In a bench centrifuge, this part takes the foot of one of the lid's gas springs and backs the thin rear wall beside a lid hinge. Measured from the floor's top and the wall's front face, the spring's 6 mm pin lies 174 mm up and 69 mm forward; its fork has a 6 mm slot that reaches 12 mm above the pin, and the 18 mm spring pushes down with 200 N and leans up to 4° forward. The hinge's screws enter the wall 292 and 320 mm up, and the hinge's side lies 2.5 mm from this part's mid-plane. A slot in the 4 mm floor, 30.3 × 4.3 mm, is centred 50 mm forward, and the deck is 338 mm up. We need 3,000 a year, for a dry space inside the housing.

The spring pushes down 69 mm in front of the wall. A flat plate whose foot reaches 100 mm forward stands under this load and takes it in its own plane, so it needs no bends. It is laser-cut from 4 mm S235 and welded along both edges. That thickness enters the fork's 6 mm slot and leaves 0.5 mm beside the hinge.

A tab 30 mm long and 3.5 mm deep drops into the floor's slot and places the plate's foot without a jig, ending just short of the floor's underside. Nothing places the top, 328 mm up, where a lean of 0.1° moves it 0.6 mm, more than the gap beside the hinge. So the top is tacked against a 0.5 mm shim on a hinge screwed to the wall, before the edges are welded. The wall edge runs up to 328 mm, past the upper hinge screw, so the wall is backed over the hinge's whole fixing.

The ledge stops 8 mm above the pin, which leaves the fork 4 mm to lean. Above it the front edge slopes back, clear of the spring. The pin's hole is 6.3 mm.

The model, in FreeCAD:

```python
"""Rear rib. The floor's top is at z = 22 and the wall's front face at y = 275; forward is -y."""

import FreeCAD as App
import Part
from FreeCAD import Vector

REAR = 278
FOOT_H = 18
DECK = 362
SHELL_T = 1.5
THIN = 3
PLATE = 4
FLOOR, CEILING = FOOT_H + PLATE, DECK - SHELL_T
TAB = (30, 3.5)
RIB_TAB_Y = 225
SPRING_Y = 206
SPRING_TOP = 6
SPRING_SHUT = 172
SPRING_FOOT = DECK + SPRING_TOP - SPRING_SHUT


def outline(corners, thickness):
    """A plate, centred on the YZ plane, whose corners are (y, z) or (y, z, radius)."""
    points = [Vector(-thickness / 2, c[0], c[1]) for c in corners]
    face = Part.Face(Part.makePolygon(points + points[:1]))
    shape = face.extrude(Vector(thickness, 0, 0))
    for y, z, radius in (c for c in corners if len(c) == 3):
        middle = Vector(0, y, z)
        edges = [e for e in shape.Edges if e.CenterOfMass.distanceToPoint(middle) < 1e-4]
        shape = shape.makeFillet(radius, edges)
    return shape


def tab(middle, edge=FLOOR):
    """The corners of a tab under an edge."""
    left, right = middle - TAB[0] / 2, middle + TAB[0] / 2
    return [(left, edge), (left, edge - TAB[1]), (right, edge - TAB[1]), (right, edge)]


back, ledge = REAR - THIN, SPRING_FOOT + 8
rib = outline([
    (175, FLOOR),
    *tab(RIB_TAB_Y),
    (back, FLOOR),
    (back, CEILING - 10),
    (255, CEILING - 10, 4),
    (228, ledge, 6),
    (SPRING_Y - 12, ledge, 6),
], PLATE)
rib = rib.cut(Part.makeCylinder(6.3 / 2, PLATE + 2, Vector(-PLATE / 2 - 1, SPRING_Y, SPRING_FOOT), Vector(1, 0, 0)))

result = rib
Part.show(result)
```
